A stepper turns the pan head of a camera car through one pair of spur gears. This is the small gear, on the motor's shaft. Heights count from the motor's face.
- Shaft: 6.35 mm, ending at height 24, with a flat 2.7 from the axis from height 8 upward.
- Large gear: aluminium, 200 teeth, module 0.8, 20 degrees, profile shift −0.3. It lies between heights 18.2 and 23, with its axis 85.6 away.
- The motor can put 0.45 N m through it, both ways. It must not creep round the shaft.
- It can be taken off to change the ratio.
- Room: a plate's top at height 6, and a fork that passes at 24.5.
- The gears run open, indoors.
- Two a year.

The large gear's pitch radius is 80, so 5.6 is left for the pinion: 14 teeth. A plain 14 tooth gear would be undercut, as that starts below 17. A shift of +0.3 cures it and, against the large gear's −0.3, keeps the centres at 85.6. It also lifts the root circle to 9.68, which leaves 1.7 mm of metal round the shaft.

Full motor torque puts 0.45 / 0.0056 = 80 N on the teeth. The small gear's teeth meet 14 times as often as the large one's, so it is steel, C45.

The bore is broached to a D with its flat at 2.72, so the flat carries the torque and an M2 set screw only takes up the play and keeps the height. The hub is 9.6 across, just inside the root circle, so the hob can run out over it. The teeth are 6 wide, from height 18 to 24, and cover the whole gear.

The model, in FreeCAD:

```python
"""Pinion. z counts from the hub's underside, which stands 10.3 above the motor's face."""

import FreeCAD as App
import Part
from FreeCAD import Vector
from math import acos, cos, degrees, pi, radians, sin, sqrt, tan

LEAD_IN = 0.3
MODULE = 0.8
PINION_TEETH = 14
SHIFT = 0.3
BACKLASH = 0.04
MOTOR_SHAFT = 6.35
MOTOR_FLAT = 2.7
PINION_HUB_D = 9.6
PINION_HUB_H = 7.7
PINION_FACE = 6
PINION_PILOT, PINION_FLAT = 5.3, MOTOR_FLAT + 0.02  # its bore is broached to the shaft's D
X = Vector(1, 0, 0)
Z = Vector(0, 0, 1)


def polar(radius, angle, z=0.0):
    return Vector(radius * cos(radians(angle)), radius * sin(radians(angle)), z)


def holes(shape, points, along, d, depth, mouth=0):
    """Holes that start at the points; mouth is the diameter of a 90 degree countersink."""
    for p in points:
        shape = shape.cut(Part.makeCylinder(d / 2, depth, p, along))
        if mouth:
            shape = shape.cut(Part.makeCone(mouth / 2, d / 2, (mouth - d) / 2, p, along))
    return shape


def teeth(module, count, shift=0.0, z=0.0):
    """The outline of a 20 degree involute spur gear with a tooth on +x."""
    pitch, pressure = module * count / 2, radians(20)
    base, root, tip = pitch * cos(pressure), pitch + module * (shift - 1.25), pitch + module * (shift + 1)
    involute = lambda angle: tan(angle) - angle
    thick = module * (pi / 2 + 2 * shift * tan(pressure)) - BACKLASH
    half = lambda r: degrees(thick / (2 * pitch) + involute(pressure) - involute(acos(min(base / r, 1))))
    start = max(base, root)
    flank = (start, (2 * start + tip) / 3, tip)
    edges = []
    for middle in (360 * k / count for k in range(count)):
        at = lambda r, way: polar(r, middle + way * half(r), z)
        if start > root:
            edges.append(Part.LineSegment(at(root, -1), at(start, -1)).toShape())
        edges.append(Part.Arc(*[at(r, -1) for r in flank]).toShape())
        edges.append(Part.Arc(at(tip, -1), at(tip, 0), at(tip, 1)).toShape())
        edges.append(Part.Arc(*[at(r, 1) for r in reversed(flank)]).toShape())
        if start > root:
            edges.append(Part.LineSegment(at(start, 1), at(root, 1)).toShape())
        edges.append(Part.Arc(at(root, 1), polar(root, middle + 180 / count, z), polar(root, middle + 360 / count - half(root), z)).toShape())
    return Part.Face(Part.Wire(edges))


def d_section(d, flat, z=0.0):
    """A hole for a shaft with a flat on +x."""
    y = sqrt((d / 2) ** 2 - flat ** 2)
    top, bottom = Vector(flat, y, z), Vector(flat, -y, z)
    arc = Part.Arc(top, Vector(-d / 2, 0, z), bottom).toShape()
    return Part.Face(Part.Wire([arc, Part.LineSegment(bottom, top).toShape()]))


def pinion(count, shift, hub, bore, screw):
    part = Part.makeCylinder(hub / 2, PINION_HUB_H)
    part = part.fuse(teeth(MODULE, count, shift, PINION_HUB_H).extrude(Z * PINION_FACE)).removeSplitter()
    part = holes(part, [Vector(0, 0, 0)], Z, bore, PINION_HUB_H + PINION_FACE, MOTOR_SHAFT + 2 * LEAD_IN)
    return holes(part, [Vector(hub / 2, 0, PINION_HUB_H / 2)], X * -1, screw, hub / 2)


part = pinion(PINION_TEETH, SHIFT, PINION_HUB_D, PINION_PILOT, 2)
part = part.cut(d_section(MOTOR_SHAFT, PINION_FLAT).extrude(Z * (PINION_HUB_H + PINION_FACE)))

result = part.removeSplitter()
Part.show(result)
```
